This wheel belongs to the second reduction of a servo, and it has to turn round a fixed tower instead of above it. Heights are from the deck.

The tower is 8.2 mm across and ends at 4.5. The wheel's own pinion has a 3.525 mm stub from 4.7 to 6.7, with a shoulder at the top. Its eight teeth run on through the stub, cut down to that diameter. The wheel bears on these eight lands, and must sit tight on them and pass 0.24 N m at stall.

It is driven from an axis 9.1 mm away by a pinion with 11 teeth, module 0.3, shift +0.55 and a root circle of 2.88 mm, toothed from 1.8 to 4.2. The ratio should be close to 4.45. A wheel on that axis ends at 1.8. From 4.3 upward a 6.3 mm pinion turns there, and from 8.2 a large wheel overhangs. It runs greased at about 930 rpm. Yearly need: 200,000.

The tower takes the place where a flat wheel's hub would be, so this one is a drum: teeth on a flange at the bottom, bore at the top, hollow between.

The hollow is 9 mm wide, 0.4 clear of the tower all round, and 2.6 mm deep. The drum is 11 mm outside, which leaves a 1 mm wall and passes the neighbouring pinion by 0.45. Above the hollow, 1.5 mm of metal holds a 3.5 mm bore, pressed on the stub with 0.025 mm of interference. The stub stands 0.5 mm into the hollow, so it meets the tower before the drum does.

The flange has 49 teeth of module 0.3, 15.2 mm over the tips and 1.2 mm thick, well inside the driving pinion's face. A 0.3 mm radius joins flange and drum. I turn it in 42CrMo4 from both sides, hob it, harden it to 44 HRC and grind the bore for the press.

The part in CadQuery (millimetres):

```python
"""Wheel 2. A drum that reaches down over the frame's tower to its toothed flange. Origin: on the axis, at the flange's underside, 2.6 above the deck."""

import math
import cadquery as cq

backlash = 0.015                            # off the thickness of each tooth
teeth, module, shift, tip_d, pressure_angle = 49, 0.3, -0.2, 15.2, 20
edge_break = 0.1
wheel_2_t = 1.2
wheel_2_bore = 3.5
drum_d, drum_h, drum_r = 11, 4.1, 0.3
drum_bore, drum_depth = 9, 2.6


def polar(r, angle):
    return r * math.cos(angle), r * math.sin(angle)


def involute(a):
    return math.tan(a) - a


def tooth_gaps(height):
    """The gaps between a gear's teeth; one tooth points along +x."""
    angle = math.radians(pressure_angle)
    pitch_r = module * teeth / 2
    base_r, root_r, outer_r = pitch_r * math.cos(angle), pitch_r - module * (1.25 - shift), tip_d / 2 + module / 10
    thickness = module * (math.pi / 2 + 2 * shift * math.tan(angle)) - backlash

    def flank(r, side):
        tooth = thickness / (2 * pitch_r) + involute(angle) - involute(math.acos(min(base_r / r, 1)))
        return polar(r, side * (math.pi / teeth - tooth))

    foot_r = root_r + module / 5
    middle_r = (foot_r + outer_r) / 2
    gap = (
        cq.Workplane("XY")
        .moveTo(*flank(foot_r, -1))
        .threePointArc((root_r, 0), flank(foot_r, 1))
        .threePointArc(flank(middle_r, 1), flank(outer_r, 1))
        .threePointArc((outer_r, 0), flank(outer_r, -1))
        .threePointArc(flank(middle_r, -1), flank(foot_r, -1))
        .close()
        .extrude(height)
        .val()
    )
    return (
        cq.Workplane("XY")
        .polarArray(0, 180 / teeth, 360, teeth)
        .eachpoint(lambda loc: gap.moved(loc))
    )


drum, tip, bore = drum_d / 2, tip_d / 2, wheel_2_bore / 2
wheel = (
    cq.Workplane("XZ")
    .polyline([
        (drum_bore / 2, 0), (tip, 0), (tip, wheel_2_t), (drum, wheel_2_t), (drum, drum_h - 2 * edge_break), (drum - 2 * edge_break, drum_h),
        (bore + edge_break, drum_h), (bore, drum_h - edge_break), (bore, drum_depth), (drum_bore / 2, drum_depth)])
    .close()
    .revolve(360, (0, 0, 0), (0, 1, 0))
    .edges("%CIRCLE")
    .filter(lambda e: abs(e.radius() - drum) + abs(e.Center().z - wheel_2_t) < 1e-6)
    .fillet(drum_r)
)

result = wheel.cut(tooth_gaps(wheel_2_t))
```
